- Pushes a caulking gun's piston, and is the handle by which the user draws it back and hangs the gun on a ladder.
- Datum: the front tip.
- The tip carries a push disc between two thin M8 nuts.
- Hardened plates at 52 HRC bite the rod anywhere from about 50 to 294 mm behind the tip, and it slides through round guides.
- A 3 mm spring pin crosses it 296 mm behind the tip and ends the feed.
- Thrust 1,500 N; up to 224 mm stands free ahead of the front guide.
- Behind the pin there is open space.
- Rain, grease, 50,000 squeezes; 100,000 a year.

Buckling sets the diameter. Taken as a cantilever 224 mm long, an 8 mm rod holds π² × 210,000 × 201/(4 × 224²) = 2,080 N, while 6 mm would hold only 660 N. Eight millimetres also lets the M8 thread go straight on the bar.

I use C45 bright bar, bent cold and zinc plated. It is induction hardened from 45 to 285 mm behind the tip, so the tip, cross hole and bends stay soft: the hole's edge lies at 294.5 mm, and the hardness takes some millimetres to fade out. Light bite marks remain, and deeper ones on the last 9 mm, which only the rearmost plate bites, at the end of the feed.

The rod is straight for 310.5 mm, which puts the 3 mm cross hole 14.5 mm ahead of the first bend. Two bends of 75° and 92°, both of 13 mm radius so that one tool makes them, form a hook. Its mouth is about 45 mm, enough for a ladder rung or the fingers. Both ends are chamfered 0.8 mm.

CAD program (CadQuery, mm):

```python
"""Rod."""

import math

import cadquery as cq

ROD_D, ROD_TIP, ROD_CHAMFER = 8, 210, 0.8
ROD_STRAIGHT, HOOK_R = 310.5, 13
HOOK = [(75, 25), (92, 14)]  # each bend's angle, and the straight after it
STOP_PIN_X = -86
STOP_PIN_D = 3

path = cq.Workplane("XY").hLine(-ROD_STRAIGHT)
heading = 180
for angle, straight in HOOK:
    chord = 2 * HOOK_R * math.sin(math.radians(angle / 2))
    chord_angle = math.radians(heading - angle / 2)
    path = path.tangentArcPoint(
        (chord * math.cos(chord_angle), chord * math.sin(chord_angle))
    )
    heading -= angle
    path = path.polarLine(straight, heading)

rod = (
    cq.Workplane("YZ")
    .circle(ROD_D / 2)
    .sweep(path)
    .faces("%PLANE")
    .edges()
    .chamfer(ROD_CHAMFER)
)

stop_pin_hole = (
    cq.Workplane("XZ", origin=(STOP_PIN_X - ROD_TIP, 0, 0))
    .circle(STOP_PIN_D / 2)
    .extrude(ROD_D, both=True)
)

result = rod.cut(stop_pin_hole)
```
